This half shell is the outer side of a toy robot's left shin and foot, and holds the foot's drive. Datums: the leg's seam plane (depth outward), the knee axis (y backward) and the floor (z).

- Knee at z 101: the thigh's side is at depth 17.6, its bore 5.9 mm there and 5.8 mm at depth 15.
- Gear case: 5 mm lugs reach depth 5.8 at y 17.6, z 33.8 and y 12.7, z 68.5; the case's faces there are at depths 2.8 and 2.05.
- Wheel, 26 mm: y 20.5, z 13, depth 4.2 to 10.2.
- Rollers, 11 mm across and 7 wide: y -40.5, z 5.5 and y 39.6, z 6.3, on 2 x 20 mm pins centred on the seam.
- Link, 8 mm wide, on a 5 x 20 mm pin at y 15, z 97.
- Inner half: 4.4 mm sockets with 2.9 mm holes for 2.6 x 8 mm tapping screws at y/z -38.5/15.5, 40.5/22.4, -7/81.5 and 0/101.

A child may lean on the leg with 50 N. 100,000 a year.

Most of this shell's inside is seats for other pieces, and all of them point along one direction. So it is an injection moulding in ABS that opens straight outward, with 1.8 mm walls.

The two case lugs sit in 5.2 mm bores. The bosses round them end 0.1 mm from the case's faces, which holds the drive sideways and keeps the wheel off the edge of its opening. Blind bores take the pins of rollers and link to 10.3 mm, so closing the halves traps them without screws. The link pin's boss is cored out beyond the pin's end to keep the plastic thin.

A round ear at the knee starts at depth 18, 0.4 mm off the thigh. Its boss is the pivot and takes one of the four screws; it tapers from 5.7 mm at the thigh's side, 0.2 mm under the bore, to 5.2 mm at the seam. A solid ear would be up to 4.4 mm thick, against 1.8 mm in the walls, so it would show sink marks and slow the moulding. So the ear's inner face has a ring-shaped recess 2 mm deep between radii 3 and 7 mm, which leaves 1.7 to 2.4 mm of plastic over it. The boss's screw bore goes 20 mm deep; 12 mm would do for the screw, but would leave the boss's root solid and 5.7 mm thick. The mould's pin for this bore is slender, 1.6 mm at its tip, so it is a separate one that can be replaced.

The sole stands 3 mm above the floor, with openings for wheel and rollers. If a child leans on it, the load goes from the knee's boss through the walls to the lugs and the roller pins.

CAD program (CadQuery, mm):

```python
"""Left shin outer."""

import math
import cadquery as cq

OUT = cq.Vector(1, 0, 0)
WALL, PLAY = 1.8, 0.2
DRAFT = 1.0
EASE = 0.7
SUNK = 0.5
EDGE = 1.0  # radius on the armour's edges


def box(a0, a1, b0, b1, r=0):
    return [(a0, b0, r), (a1, b0, r), (a1, b1, r), (a0, b1, r)]


KNEE_Z = 101
LINK_Y, LINK_DROP = 15, 4  # the knee link's pivots lie behind and below hip and knee
BOSS_D, PILOT_D, PILOT_DEEP, SPIGOT_D, SPIGOT = 5.2, 2.1, 12, 4.2, 1.2
POST_D = 4.6
POST_DEEP = 9
SHIN_SCREWS = [(-38.5, 15.5), (40.5, 22.4), (-7, 81.5), (0, KNEE_Z)]
LINK_HALF = 4
SOLE_Z, SHIN_TOP = 3, 101.5
SOLE = [(-45, -2, 0), (-43, 20, 0), (46, 20, 0), (47.9, -2, 0), (-44.6, -1.5, 18), (9, -1.5, 29.7), (47.4, -1.5, 20.2), (-42.4, 19, 17.2), (9, 19, 28.8), (45.5, 18, 19.5), (-40, 22, 14), (8, 22, 25)]
INSTEP = [(-50.2, -3, 0), (-45.2, 30.5, 0), (-22, 38.5, 0), (10, 38.5, 0), (10, -3, 0), (-49.6, -2.5, 14), (-44.6, 30, 12.5), (-21, 37.5, 13.2), (-43, -2.5, 18), (-10, 16, 23.5), (-8, 34, 19), (9, 16, 23.5), (9, 36, 19)]
ANKLE = [(-16.3, 54, 0), (-22.9, 37, 0), (-22, 15, 0), (41, 15, 0), (37, 29, 0), (32.5, 42, 0), (31.5, 56, 0), (-15.7, 53.5, 12.5), (-21.8, 37, 14), (-8, 56, 18.5), (-10, 25, 22.6), (12, 56, 20.5), (12, 16, 25), (31, 55, 13), (36, 28, 15.5), (40, 16, 16)]
SHANK = [(-15.6, 46, 0), (-21, 84, 0), (-21, 106, 0), (18, 106, 0), (28, 72, 0), (28, 46, 0), (-15.2, 46.5, 7), (-20.5, 84, 7), (-8, 47, 17.2), (-9, 84, 19.3), (0, 105, 20), (-10, 105, 19), (15, 105, 17), (25, 48, 14), (10, 48, 19.8), (10, 80, 20.6)]
GUARD = [(-26.2, 107, 0), (-23.5, 82.5, 0), (11, 107, 0), (11, 78, 0), (-7, 76, 0), (-24.8, 106.5, 16), (-22.5, 82.8, 15.5), (-9, 106.5, 21.2), (-16, 80, 19.5), (-7, 69, 22.5), (7, 106.5, 21.2), (15, 88, 20)]
CALF_ROWS = [(48, -14, 34.5, 22.6, 3), (58, -16, 36, 24.4, 3), (72, -16, 35.5, 25, 3), (84, -14, 31.5, 24.2, 3), (92, -10, 26, 22.4, 3), (99, -6, 20, 19.6, 3)]
CALF = [(19, 96), (-8, 69, 3), (-7, 53, 2.4), (-3, 50.8, 2.4), (13, 54.8), (42, 54), (42, 96)]
CALF_POCKET = [(-2, 57), (-2, 67), (7, 59.5)]
ANKLE_FIN = [(14, 56, 21.5), (18, 56, 20.5), (-10, 24, 23), (6, 22, 29.2), (17, 12.5, 29.2), (23, 12.5, 27.5), (8, 26, 29.6), (15.5, 53, 23), (26, 22, 21)]
HEEL = [(46.8, 9, 0), (45.6, 26.5, 0), (42, 28, 0), (26, 28, 0), (26, 9, 0), (46.2, 9.5, 19), (45.2, 26, 17), (41, 27.5, 17), (27, 10, 23), (27, 24, 20)]
HEEL_LUG = [(44.4, 25, 18), (43, 31.5, 16.5), (38, 33, 16.5), (27, 32, 18.5), (26, 29, 21), (39, 26, 20)]
HEEL_ROOM = [(43.4, 22, 0), (41.6, 30, 0), (37.8, 31.2, 0), (32, 31, 0), (32, 22, 0), (43, 22.4, 15), (41.3, 29.7, 14.4), (32.4, 30.6, 15.2), (32.4, 22.4, 16)]
HEEL_DISC = (27.5, 18.5, 9)
ANKLE_ROOM_TOP = 51.5
SHIN_ROOM, LINK_SLOT = box(-6, 28, 46, 60), box(11, 32, 91.8, 104)
EAR_WEB, EAR_RELIEF = box(-15, -6, 98, 104), box(6, 9.1, 99.5, 104)
KNEE_EAR = [(0, 18), (9, 18), (9, 20.8, 0.8), (5.5, 22.3, 4), (0, 22.4)]  # radius and depth
KNEE_RING = (3.2, 4.2)  # radii of the groove on the outer ear
EAR_RECESS = [(3, 17), (7, 17), (6.9, 20, 0.5), (3.1, 20, 0.5)]  # radius and depth; it thins the outer ear from inside
KNEE_BORE_D, KNEE_BORE_DEEP = 1.8, 20  # carries the knee's pilot on, so that the boss's root isn't solid
ROLLER_D, ROLLER_HALF, ROLLER_PIN, ROLLERS = 11, 3.5, 20, [(-40.5, 5.5), (39.6, 6.3)]  # the heel roller rides 0.8 clear, so that the tyre carries
KNEE_PIN = (5, 20)
KNEE_CORE_D, KNEE_CORE_DEEP = 2.6, 14  # the steel pin's bosses are cored out beyond its ends
MODULE = 0.5
PINION_TEETH = 10
GEAR_TEETH = 32
CENTRES = MODULE * (PINION_TEETH + GEAR_TEETH) / 2
PIN_D = 2
CASE_WALL = 1.4
CASE_DEPTH = 9.8
PIN_CAP = 1
MOTOR_FLATS = 15.1
CASE_LUGS = (2 * CENTRES, 56)
CASE_LUG_D = 5
CRADLE_DEPTH, CASE_END_PLAY = MOTOR_FLATS / 2 + CASE_WALL + 0.1, 0.1  # the shin's four bosses reach the case's faces round its lugs, and hold it sideways
WHEEL_D = 26
WHEEL_WIDE = 6
WHEEL_Y = 20.5
CASE_X = -7
CASE_TILT = 82
WHEEL_Z = CASE_DEPTH + PIN_CAP + 0.4


def spot(a, b, depth=0.0):
    """The point (a, b) of the parting plane, depth along the pull."""
    return cq.Vector(depth, a, b)


def contour(plane, outline, inset=0.0):
    """An outline drawn on a workplane, moved inward by inset."""
    p = [cq.Vector(q[0], q[1], 0) for q in outline]
    hand = math.copysign(1, sum(a.cross(b).z for a, b in zip(p, p[1:] + p[:1])))
    corners = []
    for i, q in enumerate(p):
        a, b = (q - p[i - 1]).normalized(), (p[(i + 1) % len(p)] - q).normalized()
        q = q + cq.Vector(0, 0, 1).cross(a + b) * (hand * inset / (1 + a.dot(b)))
        if len(outline[i]) > 2 and outline[i][2]:
            r, half = max(outline[i][2] - inset * hand * math.copysign(1, a.cross(b).z), 0.2), math.acos(a.dot(b)) / 2
            path = [q - a * (r * math.tan(half)), q + (b - a).normalized() * (r * (1 / math.cos(half) - 1)), q + b * (r * math.tan(half))]
        else:
            path = [q]
        corners.append([(v.x, v.y) for v in path])
    drawn = plane.moveTo(*corners[0][0])
    for here, there in zip(corners, corners[1:] + corners[:1]):
        if len(here) == 3:
            drawn = drawn.threePointArc(here[1], here[2])
        drawn = drawn.lineTo(*there[0])
    return drawn.close()


def slab(outline, *levels):
    """A ruled solid through an outline at levels (depth, inset)."""
    wires = [contour(cq.Workplane("YZ", origin=(depth, 0, 0)), outline, inset).val() for depth, inset in levels]
    return cq.Solid.makeLoft(wires, True)


def prism(outline, start, end, draft=0.0, inset=0.0):
    """An outline drawn from depth start to depth end, narrowing by the draft on its way."""
    if draft:
        return slab(outline, (start, inset), (end, inset + abs(end - start) * math.tan(math.radians(draft))))
    return contour(cq.Workplane("YZ", origin=(start, 0, 0)), outline, inset).extrude(end - start).val()


def post(at, start, end, d, draft=0.0):
    """A round post or hole of diameter d at depth start, narrowing by the draft toward end."""
    foot, way, high = spot(*at, start), OUT * (end - start), abs(end - start)
    if draft:
        return cq.Solid.makeCone(d / 2, d / 2 - high * math.tan(math.radians(draft)), high, foot, way)
    return cq.Solid.makeCylinder(d / 2, high, foot, way)


def lathed(profile, at):
    """A turned shape from (radius, depth) or (radius, depth, corner radius) about the pull through at."""
    plane = cq.Plane(origin=(0, at[0], at[1]), xDir=(0, 1, 0), normal=(0, 0, -1))
    return contour(cq.Workplane(plane), profile).revolve(360, (0, 0, 0), (0, 1, 0)).val()


def rim_of(corners):
    """The corners on the outline, in turn; the lowest of those that lie over each other."""
    rim = []
    for run in (sorted(corners), sorted(corners, key=lambda c: (-c[0], -c[1], c[2]))):
        chain = []
        for c in run:
            if chain and chain[-1][:2] == c[:2]:
                continue
            while len(chain) > 1 and (chain[-1][0] - chain[-2][0]) * (c[1] - chain[-2][1]) - (chain[-1][1] - chain[-2][1]) * (c[0] - chain[-2][0]) < 1e-9:
                chain.pop()
            chain.append(c)
        rim += chain[:-1]
    return rim


def tops(corners, least):
    """The upper faces (area, normal, distance) of the corners' convex hull, where the normal rises by more than least."""
    points, found = [spot(*c) for c in corners], []
    for i, a in enumerate(points):
        for j, b in enumerate(points[:i]):
            for c in points[:j]:
                normal = (b - a).cross(c - a)
                if abs(normal.x) < 1e-9:
                    continue
                normal = normal.normalized() * math.copysign(1, normal.x)
                heights = [normal.dot(p - a) for p in points]
                if normal.x > least and max(heights) < 1e-7:
                    ring = rim_of([q for q, h in zip(corners, heights) if h > -1e-7])
                    area = sum(p[0] * q[1] - p[1] * q[0] for p, q in zip(ring, ring[1:] + ring[:1])) / 2
                    found.append((area / normal.x, normal, normal.dot(a)))
    return found


def facets(corners):
    """The planes (normal, distance) round these corners; what would lie under the outline leans out to the parting by the draft."""
    lean, rim, planes = math.sin(math.radians(DRAFT)), rim_of(corners), []
    for a, b in zip(rim, rim[1:] + rim[:1]):
        outward, edge = spot(b[1] - a[1], a[0] - b[0]).normalized(), (spot(*b) - spot(*a)).normalized()
        rise = (OUT - edge * edge.dot(OUT)).normalized()
        normal = outward * math.sqrt(1 - (lean / rise.dot(OUT)) ** 2) + rise * (lean / rise.dot(OUT))
        planes.append((normal, normal.dot(spot(*a))))
    for _, normal, distance in sorted(tops(corners, 2 * lean), key=lambda top: -top[0]):
        if all(normal.dot(n) < 0.9988 for n, _ in planes):
            planes.append((normal, distance))
    return planes


def block(corners, inset=0.0, r=EDGE):
    """A faceted block of armour that stands on the parting plane: with its edges rounded by r, or with its faces moved in by inset."""
    r = 0 if inset else r
    planes = [*((n, d - inset - r) for n, d in facets(corners)), (OUT * -1, 1 + inset / 4)]
    faces = []
    for normal, distance in planes:
        frame = cq.Plane(origin=normal * distance, normal=normal)
        ring = [(frame.origin + frame.xDir * a + frame.yDir * b).toTuple() for a, b in ((-999, -999), (999, -999), (999, 999), (-999, 999))]
        for (x, y, z), limit in [(n.toTuple(), d) for n, d in planes if n is not normal]:
            over, kept = [p[0] * x + p[1] * y + p[2] * z - limit for p in ring], []
            for p, q, s, t in zip(ring, ring[1:] + ring[:1], over, over[1:] + over[:1]):
                kept += [p] if s < 1e-8 else []
                kept += [tuple(u + (v - u) * s / (s - t) for u, v in zip(p, q))] if s * t < 0 and min(abs(s), abs(t)) > 1e-8 else []
            ring = kept
        if len(ring) > 2:
            faces.append(cq.Face.makeFromWires(cq.Wire.makePolygon(ring, close=True)))
    solid = cq.Solid.makeSolid(cq.Shell.makeShell(faces))
    if r:
        skins = solid.shell([], r, 1e-6).Shells()
        solid = cq.Solid.makeSolid(max(skins, key=lambda skin: skin.Area()))
    return solid


def arch(row, lean):
    """One section of a lofted half shell: a superellipse that leans in from the parting by the draft."""
    z, a0, a1, depth, power = row
    middle, half, lean = (a0 + a1) / 2, (a1 - a0) / 2, min(lean * depth, 0.3 * (a1 - a0))
    turns = [k * math.pi / 200 for k in range(201)]
    rise = [abs(math.sin(t)) ** (2 / power) if 0 < k < 200 else 0 for k, t in enumerate(turns)]
    fine = [(middle + (half - lean * h) * math.copysign(abs(math.cos(t)) ** (2 / power), math.cos(t)), (depth + 0.5) * h - 0.5) for t, h in zip(turns, rise)]
    run = [0]
    for p, q in zip(fine, fine[1:]):
        run.append(run[-1] + math.dist(p, q))
    points = [fine[0]]
    for k in range(1, 12):
        s = run[-1] * k / 12
        i = sum(length <= s for length in run) - 1
        points.append(tuple(u + (v - u) * (s - run[i]) / (run[i + 1] - run[i]) for u, v in zip(fine[i], fine[i + 1])))
    points.append(fine[-1])
    ways = [spot(-lean, 0, way * depth).normalized() * (run[-1] / 12) for way in (1, -1)]
    curve = cq.Edge.makeSpline([spot(a, z, h) for a, h in points], tangents=ways, parameters=list(range(13)), scale=False)
    return cq.Wire.assembleEdges([curve, cq.Edge.makeLine(spot(a0, z, -0.5), spot(a1, z, -0.5))])


def evened(rows, count=14):
    """Rows at even steps, on curves that pass through the given ones and never overshoot them."""
    steps = [math.hypot(b[0] - a[0], max(abs(v - u) for u, v in zip(a[1:4], b[1:4]))) for a, b in zip(rows, rows[1:])]
    rates = [[(v - u) / h for u, v in zip(a, b)] for a, b, h in zip(rows, rows[1:], steps)]
    slopes = [rates[0], *([2 * p * q / (p + q) if p * q > 0 else 0 for p, q in zip(a, b)] for a, b in zip(rates, rates[1:])), rates[-1]]
    out = []
    for i in range(count):
        s, k = i * sum(steps) / (count - 1), 0
        while k < len(steps) - 1 and s > steps[k]:
            s, k = s - steps[k], k + 1
        t, h = s / steps[k], steps[k]
        out.append([(1 + 2 * t) * (1 - t) ** 2 * a + t * (1 - t) ** 2 * h * p + t * t * (3 - 2 * t) * b + t * t * (t - 1) * h * q for a, b, p, q in zip(rows[k], rows[k + 1], slopes[k], slopes[k + 1])])
    return out


def lofted(rows, inset=0.0):
    """A smooth half body through rows that rise along z, its skin moved in by inset."""
    rows, wires = evened(rows), []
    for k, (z, a0, a1, depth, power) in enumerate(rows):
        a, b = rows[max(k - 1, 0)], rows[min(k + 1, len(rows) - 1)]
        growth = [way * (b[i] - a[i]) / (b[0] - a[0]) for i, way in ((1, -1), (2, 1), (3, 1))]
        mean = sum(growth) / 3
        lift = inset * mean / math.hypot(1, mean)
        shift = [inset * math.hypot(1, g) - lift * g for g in growth]
        lean = math.tan(math.radians(1.5 * DRAFT)) * min(math.hypot(1, max(map(abs, growth[:2]))), 4)
        wires.append(arch((z + lift, a0 + shift[0], a1 - shift[1], depth - shift[2], power), lean))
    return cq.Solid.makeLoft(wires)


def behind(depth=0.0):
    """All that lies behind the parting plane."""
    return prism(box(-400, 400, -400, 400), depth, depth - 80)


def under(z):
    """What a half shell loses below a level face; the face rises by the draft."""
    slope = math.tan(math.radians(DRAFT))
    return slab(box(-99, 99, z - 30, z), (-5, 5 * slope), (45, -45 * slope))


def over(z):
    return under(z + 30)


def boss_d(d, depth):
    """A drafted boss's diameter so far from its tip."""
    return d + 2 * depth * math.tan(math.radians(EASE))


def pillar(at, start, d, bore=0.0, deep=POST_DEEP):
    """A boss that stands from the wall down to depth start, with a blind bore."""
    solid = post(at, start, 50, d, -EASE)
    return solid.cut(post(at, start - 1, start + deep, boss_d(bore, 1), EASE)) if bore else solid


def pilot_bosses(screws):
    return [pillar(at, -2, BOSS_D, boss_d(PILOT_D, 2), PILOT_DEEP + 2) for at in screws]


def spigots(screws):
    """The pilot bosses' tips, which centre the other half."""
    bore, r = PILOT_D / 2, SPIGOT_D / 2
    return [lathed([(bore, 0), (bore + 0.1, -SPIGOT), (r - 0.3, -SPIGOT), (r, 0.3 - SPIGOT), (r, 0)], at) for at in screws]


def on_case(s):
    """Where a point of the gear case lies in the leg: s along the case from the wheel's axle."""
    tilt = math.radians(180 - CASE_TILT)
    return WHEEL_Y + s * math.cos(tilt), WHEEL_D / 2 + s * math.sin(tilt)


def shin_skin(inset=0.0):
    calf = prism(CALF, -0.3, 30, 1.5 * DRAFT, inset).intersect(lofted(CALF_ROWS, inset))
    ankle = block(ANKLE, inset).fuse(block(ANKLE_FIN, inset))
    ankle = ankle.cut(over(ANKLE_ROOM_TOP)) if inset else ankle.fuse(block(HEEL_LUG))
    return ankle.fuse(calf, *(block(corners, inset) for corners in (SOLE, INSTEP, SHANK, GUARD, HEEL))).cut(under(SOLE_Z + inset))


def make_left_shin_outer():
    knee, link = (0, KNEE_Z), (LINK_Y, KNEE_Z - LINK_DROP)
    lug_seats = [face + CASE_END_PLAY + CASE_X for face in (CASE_DEPTH, CRADLE_DEPTH)]
    inside = [*pilot_bosses(SHIN_SCREWS[:-1]), prism(EAR_WEB, KNEE_EAR[0][1], 30), pillar(link, LINK_HALF + PLAY, KNEE_PIN[0] + 2.8), *(pillar(at, ROLLER_HALF + PLAY, POST_D) for at in ROLLERS),
              *(pillar(on_case(s), seat, CASE_LUG_D + 2.6, CASE_LUG_D + 0.2, 20) for s, seat in zip(CASE_LUGS, lug_seats))]
    openings = [prism(box(y - ROLLER_D / 2 - 0.5, y + ROLLER_D / 2 + 0.5, 0, SOLE_Z + WALL + 0.9), -1, ROLLER_HALF + PLAY, DRAFT) for y, _ in ROLLERS]
    openings += [post(link, 0, KNEE_PIN[1] / 2 + 0.3, boss_d(KNEE_PIN[0], KNEE_PIN[1] / 2), EASE), post(link, KNEE_CORE_DEEP, 0, KNEE_CORE_D, -EASE),
                 *(post(at, 0, ROLLER_PIN / 2 + 0.3, PIN_D + 0.1) for at in ROLLERS)]
    openings.append(prism(box(WHEEL_Y - 11.5, WHEEL_Y + 11.5, 0, SOLE_Z + WALL + 0.9), -1, CASE_X + WHEEL_Z + WHEEL_WIDE + 1, DRAFT))

    half = shin_skin().cut(over(SHIN_TOP)).clean()

    # heel disc, 1 mm proud of the skin
    y, z, d = HEEL_DISC
    top = max(v.X for v in half.intersect(cq.Edge.makeLine(spot(y, z), spot(y, z, 70))).Vertices())
    disc = cq.Workplane(obj=post((y, z), 15, top + 1, d, 3)).faces(">X").edges().chamfer(0.5)
    half = half.fuse(disc.val()).clean()

    # calf pocket
    half = half.cut(prism(CALF_POCKET, 0.5, 70).cut(lofted(CALF_ROWS, 0.8))).clean()

    # the room inside, less its bosses, and the openings
    room = shin_skin(WALL).fuse(prism(SHIN_ROOM, -1, 13.7, DRAFT), block(HEEL_ROOM, r=0)).cut(*inside)
    half = half.cut(room, behind(), *openings, prism(LINK_SLOT, -1, LINK_HALF + PLAY, DRAFT), prism(EAR_RELIEF, 10, KNEE_EAR[0][1])).clean()

    # knee ear and its boss
    knee_boss = pilot_bosses([knee])[0].intersect(post(knee, 0, KNEE_EAR[0][1] + 1, 12))
    half = half.fuse(lathed(KNEE_EAR, knee), knee_boss).clean()
    half = half.cut(lathed(box(*KNEE_RING, KNEE_EAR[-1][1] - SUNK, 25), knee), lathed(EAR_RECESS, knee),
                    post(knee, PILOT_DEEP - 1, KNEE_BORE_DEEP, KNEE_BORE_D, EASE)).clean()

    half = half.fuse(*spigots(SHIN_SCREWS)).clean()
    return cq.Workplane(obj=half)


result = make_left_shin_outer()
```
